The stem links piston and plug in a valve that springs close and air opens, with 14 mm of stroke every few minutes. Heights are from the floor of the plug's socket, valve shut.

- Socket: 9.8 mm wide, 9.5 mm deep, crossed by a 3 mm pin at 5.5. The plug must rock by 1°.
- Guides: 9.6 mm bore from 29, 9.5 mm bore from 83 with a 9 × 2 mm O-ring at 97.
- Between them, thin PTFE lips, through which the stem is pushed up at assembly.
- Piston: its lower washer, with a 6.4 mm hole, rests at 117.6. A 6 × 1.5 mm O-ring seals from 119.2 to 121.7. An M6 × 1 nut, threaded 12 mm deep, starts at 125.3.

The springs push with 510 N. If the plug sticks, air at 10 bar pulls with 1,390 N, the springs' push already taken off. Water, alcohol and steam to 180 °C. 6,000 a year.

Thin PTFE lips last only on a smooth, round stem. It is 316 bar, turned at both ends and then ground centreless to 9.45 mm, which leaves 0.025 mm a side in the tighter guide.

The foot pushes the plug with a 3 mm flat, and falls away round it so that the plug can rock. There 510 N over 7.1 mm² is 72 MPa. The cross hole is 3.6 mm for a 3 mm pin: the pin has play while the foot pushes, and works only when the stem lifts. If the plug sticks, 1,390 N over the 37 mm² beside the hole is 38 MPa.

At 117.6 mm the stem steps down to 6 mm to carry the piston. A 1.5 mm long cone below the step spreads the packing lips at assembly. Only the last 12.5 mm of the 18 mm tip is threaded, so the O-ring seals on plain metal. The thread carries 1,390 / 20.1 = 69 MPa.

The part in OpenSCAD (millimetres):

```openscad
// Stem.

$fn = 96;

NECK_TOP = 54.5;
SEAT_TOP_D = 21.2;
SEAT = 6.4;
SHELF_TOP = 42.5;
HEAD_PLAY = 0.3;
STEM_D = 9.45;
STEM_TIP_D = 6;
STEM_TIP_L = 18;
PLUG_H = 12;
SOCKET_DEPTH = 9.5;
PIN_HEIGHT = 8;
PIN_HOLE_D = 3.6;  // loose in the stem: the pin only lifts, the stem's crown pushes
SEAL_FOOT_D = 19.6;
SEAL_T = 4;
PISTON_LIFT = 26;
HUB_POCKET = 8;
WASHER_T = 1.6;
SEAL_AT = SEAT - (SEAT_TOP_D - SEAL_FOOT_D) / 2;
PLUG_AT = SEAL_AT + SEAL_T;
STEM_AT = PLUG_AT + PLUG_H - SOCKET_DEPTH;
BONNET_AT = NECK_TOP;
HEAD_AT = BONNET_AT + SHELF_TOP + HEAD_PLAY;
PISTON_AT = HEAD_AT + PISTON_LIFT;
SHOULDER_AT = PISTON_AT + HUB_POCKET - WASHER_T;
STEM_L = SHOULDER_AT - STEM_AT;
eps = 0.01;

// Half section of a round piece from corners [diameter, height].
module outline(points) {
    polygon([for (p = points) [p[0] / 2, p[1]]]);
}

STEM_FOOT = [[0, 0], [3, 0], [STEM_D - 1, 0.4], [STEM_D, 0.9]];
STEM_TIP = [
    [STEM_D, STEM_L - 1.5],
    [STEM_D - 0.8, STEM_L],
    [STEM_TIP_D, STEM_L],
    [STEM_TIP_D, STEM_L + STEM_TIP_L - 0.7],
    [STEM_TIP_D - 1.4, STEM_L + STEM_TIP_L]
];
STEM_PIN = PLUG_AT + PIN_HEIGHT - STEM_AT;

module stem() {
    difference() {
        rotate_extrude()
            outline(concat(STEM_FOOT, STEM_TIP, [[0, STEM_L + STEM_TIP_L]]));
        translate([0, 0, STEM_PIN])
            rotate([90, 0, 0])
                cylinder(d = PIN_HOLE_D, h = STEM_D + 2 * eps, center = true);
    }
}

stem();
```
